Two battery packs ride in a bay moulded into the top of a plastic spray tank, and need a firm floor to be strapped to. Datum is the middle of the bay's floor, x across and y forward. The bay is 164 mm wide, has a wall 114 mm ahead and is open to the rear. Four M4 brass inserts, 10 mm across, lie flush in the floor at (±60, ±98) mm. Their places can stray by about 1 mm. The button-head screws have 7.6 mm heads, on washers 12 mm across and 1.6 mm thick. The packs lie at x = ±36 on foam pads, each 71 mm wide, 180 mm long and 1.9 kg. Two straps, 25 x 1.5 mm, at y = ±45 pass round both packs and, in grooves in the floor, under the part, close to the packs' outer sides at x = ±71.5. A 3 g landing presses with 112 N. Wet, -20 to 50 °C. Annual need: 3,000.

The tank's floor carries the weight, so this part mainly spreads it and anchors the straps. A flat sheet is enough: 5052-H32 aluminium, 1.5 mm thick, laser cut, brushed free of burrs so that the straps do not fray, and anodised against the wet.

It measures 154 x 212 mm and leaves 5 mm to each side wall of the bay. Strap slots, 31 x 3.5 mm, stand at x = ±72.3, in line with the packs' sides, so the straps pull straight down. A second row stands at ±65, and both rows have a slot at mid-length too.

The four holes are 7 mm for M4 screws, which takes up 1.5 mm of stray each way. The screw heads alone would hardly cover such holes, so the 12 mm washers must not be left out; they still cover them at full stray. The holes are still smaller than the 10 mm inserts, so the plate bears on the brass and the screws cannot draw the inserts out.

A herringbone of 44 x 5 mm slots takes out weight.

CAD program (CadQuery, mm):

```python
"""Battery plate."""

import cadquery as cq

PLATE_T, PLATE_SIZE, PLATE_SCREWS = 1.5, (154, 212), [(x, y) for x in (-60, 60) for y in (-98, 98)]
STRAP_X = 72.3
STRAP_Y = (-45, 45)
STRAP_W = 25
TANK_CLEAR = 7


def plate_slots():
    """Middle, length, width and angle of each slot: a herringbone, a centre line and pairs at the edges for the straps."""
    slots = [((s * 33, y), 44, 5, s * 35) for s in (-1, 1) for y in range(-72, 73, 16)]
    slots += [((0, y), 30, 4, 90) for y in (-60, 0, 60)]
    return slots + [((s * x, y), STRAP_W + 6, 3.5, 90) for s in (-1, 1) for x in (65, STRAP_X) for y in (*STRAP_Y, 0)]


plate = (
    cq.Workplane("XY")
    .box(*PLATE_SIZE, PLATE_T, centered=(True, True, False))
    .edges("|Z")
    .fillet(10)
)
for middle, length, width, angle in plate_slots():
    plate = plate.cut(cq.Workplane("XY").center(*middle).slot2D(length, width, angle).extrude(PLATE_T))
plate = plate.cut(cq.Workplane("XY").pushPoints(PLATE_SCREWS).circle(TANK_CLEAR / 2).extrude(PLATE_T))

result = plate
```
